We ship a ball nut on a 25 mm aluminium sleeve, and something at each end has to stop it sliding off. The fitter removes the stop sideways by hand, without a tool and with less than 50 N, and may put it back later.

Sizes are from the sleeve's axis. The sleeve has a groove at each end, 2.1 mm wide, with its floor on a 23 mm circle. It runs 122° to each side of the direction in which the stop is pulled off. The nut's end is a flat ring, 31.2 mm inside and 38 mm outside, and the stop has to catch it. The nut weighs about 0.55 kg and may knock against the stop in its box. Around the sleeve there is free space.

Quantity: 12,000 a year.

It must spring over the sleeve and back without setting, which suits 2 mm spring wire bent in one plane. Half the wire lies in the groove, so the groove's wall takes the nut's knocks.

Two jaws follow the groove's floor to 120° on each side. The mouth between them is 18.6 mm, so each jaw gives 2.2 mm to pass the 23 mm floor. The program draws the clip as it sits. The loop must be bent 2° further, 1° a side, so that the jaws press on the floor; over 30 mm that adds 0.5 mm, and each jaw gives 2.7 mm in all. I estimate 34 N a jaw for that, to be tested. With 30 mm from the mouth to the far end of the loop, the wire sees 34 x 30 / 0.785 = 1,300 MPa, high but within reach of spring wire.

The legs flare by 30° and open to about 27 mm as drawn. Off the sleeve, with the loop bent further, they open to 25.7 mm, still wider than the sleeve, so the clip finds the sleeve by itself. The loop stands 10.5 mm out from the sleeve for pulling. Loop and legs both cross the nut's ring and stop it. The tight bends have a 3 mm inside radius, 1.5 wire diameters.

CAD program (build123d, mm):

```python
"""Clip."""

from math import asin, cos, degrees, radians
from build123d import *

wire_d = 2
clip_bend_r = 2 * wire_d  # the tightest bend that spring wire takes
loop_r, loop_reach = 6.5, 22
grip_end, leg_flare, leg_length = 120, 30, 7
sleeve_d = 25
groove_d = sleeve_d - wire_d
grip_r = (groove_d + wire_d) / 2
grip_start = degrees(asin((loop_r + clip_bend_r) / (grip_r + clip_bend_r)))
loop_straight = loop_reach - loop_r - (grip_r + clip_bend_r) * cos(radians(grip_start))
leg_bend = grip_end + leg_flare - 90


def clip_line():
    """The wire's centre line, from the tip of one leg to the tip of the other."""
    with BuildLine() as line:
        loop = CenterArc((loop_reach - loop_r, 0), loop_r, 0, 90)
        straight = PolarLine(loop @ 1, loop_straight, 180)
        neck = JernArc(straight @ 1, straight % 1, clip_bend_r, grip_start - 90)
        grip = JernArc(neck @ 1, neck % 1, grip_r, grip_end - grip_start)
        knee = JernArc(grip @ 1, grip % 1, clip_bend_r, -leg_bend)
        PolarLine(knee @ 1, leg_length, 180 - leg_flare)
        mirror(about=Plane.XZ)
    return line.wire()


line = clip_line()
with BuildPart() as clip:
    with BuildSketch(Plane(line @ 0, z_dir=line % 0)):
        Circle(wire_d / 2)
    sweep(path=line)

result = clip.part
```
